- Carries two pick heads under the moving saddle of a transfer beam.
- Datum: on the saddle's lower face, midway between its two pins, with x across the beam and y along it. The face runs from x -23.3 to 20 mm. The saddle has M6 threads at x ±11, y ±33 mm, and takes two 6 mm pins at x 0, y ±33 mm.
- The heads' axes are at x ±226.4 mm. Each head's upright starts 72 mm inside its axis and is 56 mm wide.
- Side plates join it to each upright. They lie 56 mm apart and have M5 screws at x 118.4 and 140.4 mm and 4 mm pins at 129.4 and 149.4 mm, all 6 mm below the saddle's face. The pins stay in this part.
- A position sensor needs an M6 flag screw at x 121 mm, y 0.
- Loads: 17 m/s² along y; 121 N upward at one head if it jams.
- 12 a year.

A jammed head lifts with 121 N, 206 mm beyond the saddle's edge: 25 N m. A 12 mm plate, 86 mm wide there, has 86 x 12² / 6 = 2,064 mm³ and sees 12 MPa. Farther out it tapers to 56 mm, the width of the uprights, which saves moving mass. The 12 mm also leave metal round the M5 threads and pins in the edges.

The plate is 309 mm long and ends against the uprights. It is milled from 6061 and left bare, with 20 mm radii where the tapers end. Four counterbored holes take the saddle's screws from below.

All pin holes are reamed 0.02 mm under size, so the pins press in and stay here. The side plates can then come off and return to the same place. The flag's M6 thread goes right through.

CAD program (build123d, mm):

```python
"""Cross plate. z = 0 is its underside, 12 below the saddle's face."""

from collections import namedtuple
from functools import cache
from math import cos, radians, tan
from build123d import *

DIAL_X = 365
STATION_R = 160
FIRST_STATION = 30
PICK_X = DIAL_X - STATION_R * cos(radians(FIRST_STATION))
SADDLE_SCREW_X = 11
SADDLE_SCREW_Y = (33, 58)
CROSS_T = 12
HEAD_W = 86
NECK_W = 56
HEAD_BACK_X = -72
CROSS_HALF = PICK_X + HEAD_BACK_X
GUSSET_FOOT_SCREWS = (-108, -86)
GUSSET_FOOT_DOWELS = (-97, -77)
SADDLE_DOWELS = [(0, -33), (0, 33)]
FLAG_X = 121
FLAGS = [(FLAG_X, 0)]
Metric = namedtuple("Metric", "pitch clear head key flats nut")
METRIC = {3: Metric(0.5, 3.4, 5.5, 2.5, 5.5, 2.4), 4: Metric(0.7, 4.5, 7, 3, 7, 3.2), 5: Metric(0.8, 5.5, 8.5, 4, 8, 4.7),
          6: Metric(1, 6.6, 10, 5, 10, 5.2), 8: Metric(1.25, 9, 13, 6, 13, 6.8), 10: Metric(1.5, 11, 16, 8, 16, 8.4),
          12: Metric(1.75, 13.5, 18, 10, 18, 10.8), 16: Metric(2, 17.5, 24, 14, 24, 14.8)}
DRILL_POINT, LEAD_IN = 140, 0.5
PIN_PRESS = 0.02
UP = (0, 0, 1)
DOWN = (0, 0, -1)
SIDES = (-1, 1)
CUT = Mode.SUBTRACT
Drilling = namedtuple("Drilling", "kind d at face depth through sink seat pitch")


def on(point, face=UP):
    """A place at the point, with z along the face's normal."""
    return Plane(origin=point, z_dir=face).location


def level(points, z):
    return [(x, y, z) for x, y in points]


def grid(xs, ys):
    return [(x, y) for x in xs for y in ys]


def both(value):
    return (-value, value)


def shape(corners, mode=Mode.ADD):
    area = sum(a[0] * b[1] - a[1] * b[0] for a, b in zip(corners, corners[1:] + corners[:1]))
    Polygon(*(corners if area > 0 else corners[::-1]), align=None, mode=mode)


def spun(profile):
    """The solid that a profile of (radius, z) sweeps about z."""
    return Solid.revolve(Face(Wire.make_polygon([(r, 0, z) for r, z in profile])), 360, Axis.Z)


def drill(p, kind, d, points, face, depth, through=False, sink=0, seat=None, pitch=0, tip=DRILL_POINT):
    """Holes into the face with that normal. sink: the countersink's diameter; seat: a counterbore's diameter and depth."""
    r = d / 2
    if seat:
        profile = [(seat[0] / 2, 0), (seat[0] / 2, -seat[1]), (r, -seat[1])]
    else:
        profile = [(sink / 2, 0), (r, r - sink / 2)] if sink else [(r, 0)]
    profile.append((r, -depth))
    floor = depth
    if not through and kind != "flat":
        core, further = {"tap": (r - pitch / 2, 2 * pitch), "ream": (r - 0.1, 1), "drill": (r, 0)}[kind]
        profile += [(core, -depth), (core, -depth - further)] if further else []
        floor += further + core / tan(radians(tip / 2))
    cutter = spun([(0, 0), *profile, (0, -floor)])
    add([on(point, face) * cutter for point in points], mode=CUT)
    p.holes = getattr(p, "holes", []) + [Drilling(kind, d, point, face, depth, through, sink, seat, pitch) for point in points]


def tapped(p, m, points, face, depth, through=False, pitch=None):
    drill(p, "tap", m, points, face, depth, through, pitch=pitch or METRIC[m].pitch)


def cleared(p, m, points, face, depth, counterbore=0, countersunk=False):
    seat = (round(METRIC[m].head + 1.25), counterbore) if counterbore else None
    drill(p, "drill", METRIC[m].clear, points, face, depth, True, 2.24 * m * countersunk, seat)


def reamed(p, d, points, face, depth, through=False):
    drill(p, "ream", d, points, face, depth, through, d + 2 * LEAD_IN)


def done(p, outline=None):
    """The finished solid, which carries its features for the machine programs."""
    part = p.part
    for feature in ("holes", "slots", "flanges", "outside", "inside", "keyway", "stock", "threads"):
        setattr(part, feature, getattr(p, feature, []))
    part.outline = outline and outline.sketch.face()
    part.threads = part.threads + [{"male": False, "d": h.d, "pitch": h.pitch, "from": list(h.at), "to": list(Vector(h.at) - Vector(h.face) * h.depth)}
                                   for h in part.holes if h.kind == "tap"]
    return part


@cache
def make_cross_plate():
    with BuildPart() as p:
        with BuildSketch() as outline:
            half = [(30, -HEAD_W / 2), (100, -NECK_W / 2), (CROSS_HALF, -NECK_W / 2), (CROSS_HALF, NECK_W / 2), (100, NECK_W / 2), (30, HEAD_W / 2)]
            shape(half + [(-x, -y) for x, y in half])
            fillet(outline.vertices().filter_by_position(Axis.X, -101, 101), 20)
        extrude(amount=CROSS_T)
        cleared(p, 6, level(grid(both(SADDLE_SCREW_X), both(SADDLE_SCREW_Y[0])), 0), DOWN, CROSS_T, counterbore=6.5)
        tapped(p, 6, level(FLAGS, CROSS_T), UP, CROSS_T, True)
        reamed(p, 6 - PIN_PRESS, level(SADDLE_DOWELS, CROSS_T), UP, CROSS_T, True)
        for side in SIDES:
            tapped(p, 5, [(end * (PICK_X + x), side * NECK_W / 2, CROSS_T / 2) for end in SIDES for x in GUSSET_FOOT_SCREWS], (0, side, 0), 12)
            reamed(p, 4 - PIN_PRESS, [(end * (PICK_X + x), side * NECK_W / 2, CROSS_T / 2) for end in SIDES for x in GUSSET_FOOT_DOWELS], (0, side, 0), 11)
    return done(p, outline)


result = make_cross_plate()
```
